- One sheet of the outer ring of a motor's stator core. It closes the magnetic path between twelve teeth.
- 108 sheets make a stack 54 mm high; 2,160,000 sheets a year.
- Teeth, at every 30° from the centre: 11 mm wide, with shoulders at 50.52 mm. Each ends in a dovetail, 5.04 wide at the shoulder and 6.44 wide at 52.52. The finished stack is pressed over all twelve and must grip them.
- Wound bobbins between the shoulders have flat backs that reach 50.4 mm from the centre, with the insulating paper on them.
- The stack sits in an aluminium frame with a 116.0 mm bore, which can be heated to 160 °C for assembly, and must stay tight in the warm motor. A 4 mm dowel stands 1.2 mm into that bore, in line with one tooth.
- The field alternates at up to 200 Hz.

At 200 Hz a solid ring would heat itself with eddy currents, hence 0.5 mm sheets of M400-50A, stamped. The sockets, rim and keyway are cut at one stroke, so the teeth run true to the outside.

Each tooth's flux splits two ways, roughly in half, so the ring needs a little over half of the tooth's 11 mm. It has 5.8 at its thinnest place between teeth.

The inside is a twelve-sided room with flats at 50.5 mm. The flats clear the bobbins' backs and seat the tooth shoulders, which an arc wouldn't. The sockets are 5 wide at the neck and 6.4 at the bottom, 0.02 mm tighter than the dovetails on each face.

The outside is 116.2, which gives 0.2 mm of interference in the cold frame. The keyway is 4.3 wide and 1.6 deep, so it runs free over the dowel and only clocks the stack. It lies over a tooth, where the ring carries least flux.

The model, in CadQuery:

```python
"""Yoke lamination. A ring with a flat and a socket for each tooth; the keyway runs over the frame's dowel."""

import math
import cadquery as cq

DOWEL_D = 4
DOWEL_BITE = 1.2
SHEET = 0.5
STATOR_D = 116
STATOR_SHRINK = 0.2  # the frame is heated to 160 C; at 100 C half of the grip is left
YOKE_KEYWAY_W, YOKE_KEYWAY_DEPTH = DOWEL_D + 0.3, DOWEL_BITE + 0.3
SLOTS = 12
HALF_SLOT = math.radians(180 / SLOTS)
YOKE_X = 50.5
DOVETAIL_NECK = 5
DOVETAIL_W = 6.4
DOVETAIL_L = 2


def turned_by(points, angle):
    c, s = math.cos(math.radians(angle)), math.sin(math.radians(angle))
    return [(x * c - y * s, x * s + y * c) for x, y in points]


def dovetail(grow):
    """The +Y half of a tooth's outer end, from its shoulder to its tip, grown on each face."""
    return [(YOKE_X + grow, DOVETAIL_NECK / 2 + grow), (YOKE_X + DOVETAIL_L + grow, DOVETAIL_W / 2 + grow)]


def mirrored(half):
    return [(x, -y) for x, y in half] + half[::-1]


def at_tips(edge, beyond):
    return math.hypot(edge.Center().x, edge.Center().y) > beyond


seat = mirrored([(YOKE_X, YOKE_X * math.tan(HALF_SLOT)), *dovetail(0)])[:-1]
room = (
    cq.Workplane("XY")
    .polyline([corner for k in range(SLOTS) for corner in turned_by(seat, 360 / SLOTS * k)])
    .close()
    .extrude(SHEET)
    .edges("|Z")
    .filter(lambda e: at_tips(e, YOKE_X + DOVETAIL_L))
    .fillet(0.3)
)
keyway = (
    cq.Workplane("XY", origin=(0, STATOR_D / 2, 0))
    .rect(YOKE_KEYWAY_W, 2 * YOKE_KEYWAY_DEPTH)
    .extrude(SHEET)
    .edges("|Z")
    .fillet(0.3)
)
lamination = (
    cq.Workplane("XY")
    .circle((STATOR_D + STATOR_SHRINK) / 2)
    .extrude(SHEET)
    .cut(room)
    .cut(keyway)
)

result = lamination
```
